This piece grips the toothed side of an HTD 5M belt, 15 mm wide, and in one of its two places also joins the belt's ends. Four M3 screws come through a backing plate behind the belt, 18 mm along and 11.5 mm across from the middle, and must find their threads here. The belt pulls with up to 1.3 kN, and its teeth are 2.1 mm high at 5 mm pitch. Guide blocks leave 34 mm of width; an idler's flange comes within 37 mm of the middle, and a column floor passes 7.8 mm from the belt's land. The lift works in clean, dry air. 400 are needed annually.

Where the belt's ends meet, each end has only half the grip's length. I make it 70 mm long, 14 pitches, so seven teeth hold each end and 1.3 kN puts about 190 N on a tooth. It still clears the idler by 2 mm.

Only 7.8 mm is free on the belt's toothed side, so the plate is 5 mm thick. The tooth gaps take 2.3 mm of that. S235 keeps the remaining 2.7 mm floor stiff and gives the M3 screws strong threads in so little depth; aluminium would be weaker in both. Zinc keeps rust off.

The gaps are milled as closed slots, 3.5 mm wide with round ends. They are 18.5 mm long, so the belt's full 15 mm lies in their straight part. Solid metal remains along both edges for the threads. The plate is 32 mm wide, 1 mm clear of the guide blocks on each side.

CAD program (build123d, mm):

```python
"""Belt grip."""

import math
from collections import namedtuple
from build123d import *

X, Y, Z = Vector(1, 0, 0), Vector(0, 1, 0), Vector(0, 0, 1)
CUT = Mode.SUBTRACT
PITCH = {3: 0.5, 4: 0.7, 5: 0.8, 6: 1, 8: 1.25, 10: 1.5, 12: 1.75, 16: 2}
Tooth = namedtuple("Tooth", "pitch land back height groove")  # land and back: from the pitch line
HTD_5 = Tooth(5, 0.57, 1.13, 2.1, 3.5)


def row(first, pitch, count):
    return [first + k * pitch for k in range(count)]


def both(middle, half):
    return (middle - half, middle + half)


def grid(xs, ys, zs):
    """Every combination of the given places; a single number stands for itself."""
    xs, ys, zs = ([v] if isinstance(v, (int, float)) else v for v in (xs, ys, zs))
    return [Vector(x, y, z) for x in xs for y in ys for z in zs]


DOUBLER_W = 15
GRIP_L = 70
GRIP_W = 32
GRIP_T = 5
GRIP_HOLES = (11.5, 18)


def outline(*corners):
    """A closed outline through corners (u, v), or (u, v, radius) where it is rounded."""
    edges, spans = [], []
    for k, corner in enumerate(corners):
        p, radius = Vector(corner[:2]), corner[2] if len(corner) > 2 else 0
        back, on = ((Vector(corners[j % len(corners)][:2]) - p).normalized() for j in (k - 1, k + 1))
        half = math.radians(back.get_angle(on)) / 2
        reach = radius / math.tan(half)
        spans.append((p + back * reach, p + (back + on).normalized() * (radius / math.sin(half) - radius) if radius else None, p + on * reach))
    for (start, middle, end), (following, _, _) in zip(spans, spans[1:] + spans[:1]):
        if middle is not None:
            edges.append(Edge.make_three_point_arc(start, middle, end))
        if (following - end).length > 1e-6:
            edges.append(Edge.make_line(end, following))
    return Wire(edges)


def rect(us, vs, radius=0):
    return outline(*[(us[i], vs[j], radius) for i, j in ((0, 0), (1, 0), (1, 1), (0, 1))])


def prism(axis, span, shape, windows=(), mode=Mode.ADD):
    """Sketches shapes across an axis (X: y, z; Y: x, z; Z: x, y) and extrudes them over the span."""
    plane = Plane.YZ if axis is X else Plane.XZ if axis is Y else Plane.XY
    shapes = shape if isinstance(shape, list) else [shape]
    with BuildSketch(Plane(axis * min(span), plane.x_dir, plane.z_dir)) as sketch:
        add([Face(s, list(windows)) for s in shapes])
    extrude(sketch.sketch, amount=abs(span[1] - span[0]), dir=axis, mode=mode)


def block(xs, ys, zs, mode=Mode.ADD):
    prism(Z, zs, rect(xs, ys), mode=mode)


def rounds(points, way, d, length, mode=Mode.ADD):
    """Cylinders from the points along a way."""
    add([Solid.make_cylinder(d / 2, length, Plane(Vector(p), z_dir=way)) for p in points], mode=mode)


def tap(points, way, d, depth, through=False, pitch=None):
    pitch = pitch or PITCH[d]
    rounds(points, way, d, depth, CUT)
    if not through:
        rounds(points, way, round(d - pitch + 0.001, 1), depth + math.ceil(2 * pitch), CUT)


def grooves(tooth, span, land, deep):
    """The tooth gaps of a belt clamp, as pairs of spans (along, depth)."""
    middles = row(span[0] + tooth.pitch / 2, tooth.pitch, round((span[1] - span[0]) / tooth.pitch))
    return [(both(m, tooth.groove / 2), (land, land + deep * (tooth.height + 0.2))) for m in middles]


def grip_holes():
    return grid(both(0, GRIP_HOLES[1]), both(0, GRIP_HOLES[0]), 0)


with BuildPart() as part:
    block(both(0, GRIP_L / 2), both(0, GRIP_W / 2), (0, GRIP_T))
    gaps = grooves(HTD_5, both(0, GRIP_L / 2), 0, 1)
    prism(Z, gaps[0][1], [rect(along, both(0, (DOUBLER_W + HTD_5.groove) / 2), HTD_5.groove / 2) for along, _ in gaps], mode=CUT)
    tap(grip_holes(), Z, 3, GRIP_T, True)

result = part.part
```
